- Keeps a corrugated plastic conduit from pulling out of its fitting, yet lets it turn there.
- Conduit: crests Ø34, pitch 3.3, grooves at least 1.3 deep and 1.1 wide.
- The ring lies in a socket of Ø37. Datum: the plastic collar on which it rests.
- Four M4 set screws come in through the socket's wall. Their undersides are 14.5 above the datum and their tips 17.1 from the axis.
- It goes onto the conduit by hand, before the set screws are fitted.
- A robot arm swings the conduit all day; the ring turns with it, dry, indoors.
- Yearly need: 3,000.

The ring must spring over the crests and then slide under steel screws, so it is turned in acetal and slit once, 1.5 mm wide.

Five ribs, 1.1 mm wide, stand at the conduit's 3.3 mm pitch. The upper four share the pull; the lowest rests on the collar and has no crest beneath it to hold. The five make the ring 14.3 mm long, which leaves 0.2 mm under the set screws to turn freely.

The ribs' bore is Ø31.4, so they stand 1.3 mm deep in the grooves. To pass the Ø34 crests the slit opens by about π × 2.6 = 8 mm.

In the socket it cannot do that. The outside is Ø36.7, so its diameter can grow by only 0.3 mm, and the ribs stay over 1.1 mm deep. Between the ribs the ring is 1.2 mm thick, which keeps it supple. A chamfer at the lower end leads it into the socket.

The part in CadQuery (millimetres):

```python
"""Conduit lock ring. Sprung over the conduit's last corrugations. In the fitting's socket it cannot open, and it turns under the four set screws."""

import cadquery as cq

CONDUIT_D = 34
LEAD_IN = 0.5
FITTING_MOUTH = 37
SWIVEL_PLAY = 0.3
RIB_D, RIB_W, RIB_PITCH, RIBS, LOCK_SLIT = 31.4, 1.1, 3.3, 5, 1.5  # the lock ring's ribs, which lie in the conduit's corrugations
LOCK_L = (RIBS - 1) * RIB_PITCH + RIB_W

body = FITTING_MOUTH - SWIVEL_PLAY
ring = (
    cq.Workplane("XY")
    .circle(body / 2)
    .extrude(LOCK_L)
    .faces("<Z")
    .chamfer(LEAD_IN)
    .faces(">Z")
    .workplane(origin=(0, 0, LOCK_L))
    .hole(RIB_D)
)
for k in range(1, RIBS):
    groove = (
        cq.Workplane("XY", origin=(0, 0, (k - 1) * RIB_PITCH + RIB_W))
        .circle((CONDUIT_D + SWIVEL_PLAY) / 2)
        .extrude(RIB_PITCH - RIB_W)
    )
    ring = ring.cut(groove)
slit = cq.Workplane("XY").box(body, LOCK_SLIT, LOCK_L, centered=(False, True, False)).translate((-body, 0, 0))

result = ring.cut(slit)
```
